A lift screw hangs through the base plate of a sideways-moving column, and its free foot needs a guard that also acts as the column's end stop. Take the screw's axis and the plate's underside as datum. The screw is 20 mm across, turns at 150 rpm and ends 4 mm above the underside. The plate is 14 thick, with a 40 mm bore and four M4 threads on a 50 mm circle. Rubber buffers, 20 mm across and centred 25 below the plate, have their faces 56 mm to either side of mid-travel; the column must stop after 40 mm each way, pushed by up to 990 N. The carriage lies 38 below, and a switch stands 22.5 mm behind the axis, up to 12 below the plate. Yearly need: 40.

Everything here is round, so it is turned from 6061 bar in two chuckings and anodised.

The boss is 32 mm across: 56 − 40 leaves a radius of 16 where it meets a buffer. It reaches 34 mm down, past the buffers' centres, and stays 4 mm above the carriage. At 16 mm radius it also passes the switch.

A 39.96 mm pilot fills the plate's bore and takes the side thrust, so the four M4 screws only hold the 60 mm flange up and keep it from tipping. The flange is 6 mm thick, which keeps the screw heads above the switch.

A 25 mm bore runs right through and leaves 2.5 mm round the turning screw. Bending under the flange is small: 990 N × 19 mm on a 32/25 tube gives about 9 MPa.

CAD program (CadQuery, mm):

```python
"""Foot housing. Guards the screw's free foot; its boss meets the shift's buffers. Origin: the flange's seat."""

import math
import cadquery as cq


def polar(radius, angles):
    return [(radius * math.cos(math.radians(a)), radius * math.sin(math.radians(a))) for a in angles]


CLEARANCE = {3: 3.4, 4: 4.5, 5: 5.5, 6: 6.6, 8: 9.0}
LEAD_IN = 0.5
SLIP = 0.04  # play of a pilot
BASE_T = 14
HOUSING_D, HOUSING_BORE, HOUSING_FLANGE_D, HOUSING_FLANGE_T, HOUSING_BOSS_D, HOUSING_BOSS_L = 40, 25, 60, 6, 32, 34
HOUSING_SCREWS = polar(25, (45, 135, 225, 315))


def turned(profile):
    """A body of revolution from points (diameter, place along the axis)."""
    return (
        cq.Workplane("XZ")
        .polyline([(d / 2, s) for d, s in profile])
        .close()
        .revolve(360, (0, 0, 0), (0, 1, 0))
    )


pilot, top, c = HOUSING_D - SLIP, BASE_T - 0.5, LEAD_IN
result = (
    turned([(0, -HOUSING_BOSS_L), (HOUSING_BOSS_D - 2 * c, -HOUSING_BOSS_L), (HOUSING_BOSS_D, c - HOUSING_BOSS_L), (HOUSING_BOSS_D, -HOUSING_FLANGE_T),
            (HOUSING_FLANGE_D, -HOUSING_FLANGE_T), (HOUSING_FLANGE_D, 0), (pilot, 0), (pilot, top - c), (pilot - 2 * c, top), (0, top)])
    .faces(">Z")
    .workplane(origin=(0, 0, 0))
    .hole(HOUSING_BORE)
    .pushPoints(HOUSING_SCREWS)
    .hole(CLEARANCE[4])
)
```
